This is the floor of a 4 kg tabletop robot whose upper part turns on a central bearing. Ten are needed a year, for indoor use. Angles count from the dial's arrow, radii from the centre.

- Eight rubber feet, 20 mm across, stand under it on a 230 mm circle. The whole foot may be 300 mm across.
- The bearing's housing has a flange 82.5 mm across and 3 mm thick. It lies in the disc, flush with its underside; moving parts pass 0.25 mm above the flange.
- Four studs with 6 mm noses stand at 18, 100, 190 and 280° on a 138 mm circle.
- A rubber sleeve, 7 mm across, hangs from the turning part at radius 46 mm, down to 1 mm above the disc's underside. The disc must stop it 153° to either side of the -13° direction, against 1.8 N m.
- A flat lead comes up at 59°, from radius 81 to 54 mm, past a rubber pad 14 mm wide.
- Acrylic rings, 120 mm inside and 180 mm outside, are stacked on top.
- A steel plate, 150 mm across and 2 mm thick, lies against the underside. It is screwed to the studs' noses and to the housing, and holds the housing in place. The lead comes up round its edge.

The disc has to be flat, cheap in tens, and easy to bond to acrylic rings. Laser-cut 3 mm cast acrylic does all three, and matches the housing's flange. The laser leaves stress along the edges, which solvent cement would turn into fine cracks, so the disc is annealed at 80 °C before it is cemented to the rings. At 254 mm across, it reaches 2 mm past the feet.

The bore is 83.1 mm, which leaves 0.3 mm round the flange. A groove widens it to a radius of 50.5 mm, so the rubber sleeve runs with about 1 mm on each side. At the back a tongue is left standing, about 35 mm wide where the sleeve meets it. Its flanks are set off by the sleeve's radius, so contact comes at 153° and the push is square to the edge. The force there is 1.8 N m / 0.046 m = 39 N. The tongue's corners are rounded to 1.5 mm, because sharp inner corners start cracks in acrylic.

The lead's slot is 27 x 20 mm, 3 mm clear on each side of the pad. The stud holes are 6.3 mm.

CAD program (build123d, mm):

```python
"""Base disc. Anneal it at 80 C after laser cutting, before it is solvent cemented to the rings."""

from math import radians, sin
from build123d import *

SHEET = 3  # black acrylic, continuous cast: its thickness holds within 5 %
PLAY = 0.15  # all round a stud's nose in its hole; twice this round the housing's flange
KEY_TURN = 8  # the first hole of each pattern in the pan joint stands so many degrees on, so that its pieces fit one way only
BASE_D = 254
DIAL_ANGLE = 13  # the middle of the pan's travel stands so many degrees clockwise of the dial's arrow; LEAD_SLOT_ANGLE and PAN_STOP count from it
RING_BORE = 120
STUD_NOSE_D = 6
STUD_CIRCLE = 138
STUDS = 4
STUD_ANGLE = 10
LEAD_SLOT_ANGLE, LEAD_SLOT_FROM, LEAD_SLOT_TO, LEAD_SLOT_WIDE = 72, 54, 81, 20  # the lead leaves the well through it, between ring and steel plate
HOUSING_FLANGE_D = 82.5
PAN_STOP = 153
PAN_BUFFER_D = 7
STOP_GROOVE_R = 50.5


def keyed(circle, count, start=0):
    """Places evenly round a circle, but for the first."""
    return [Rot(0, 0, start + 360 * k / count + KEY_TURN * (k == 0)) * Pos(circle / 2, 0) for k in range(count)]


STUD_PLACES = keyed(STUD_CIRCLE, STUDS, STUD_ANGLE)

half = 180 - PAN_STOP
tip = Vector(-PAN_BUFFER_D / 2 / sin(radians(half)), 0)
with BuildSketch() as bore:  # the housing's bore and the stop pin's groove, which leaves a tongue at the back
    Circle(STOP_GROOVE_R)
    Polygon(tip, *[tip + Vector(-RING_BORE, 0).rotate(Axis.Z, side * half) for side in (-1, 1)], align=None, mode=Mode.SUBTRACT)
    Circle(HOUSING_FLANGE_D / 2 + 2 * PLAY)
    fillet([v for e in bore.edges().filter_by(GeomType.LINE) for v in e.vertices()], 1.5)
with BuildPart() as disc:
    with BuildSketch():
        Circle(BASE_D / 2)
        add(bore.sketch, rotation=-DIAL_ANGLE, mode=Mode.SUBTRACT)
        with Locations(*STUD_PLACES):
            Circle(STUD_NOSE_D / 2 + PLAY, mode=Mode.SUBTRACT)
        with PolarLocations((LEAD_SLOT_FROM + LEAD_SLOT_TO) / 2, 1, LEAD_SLOT_ANGLE - DIAL_ANGLE):
            RectangleRounded(LEAD_SLOT_TO - LEAD_SLOT_FROM, LEAD_SLOT_WIDE, 2, mode=Mode.SUBTRACT)
    extrude(amount=SHEET)

result = disc.part
```
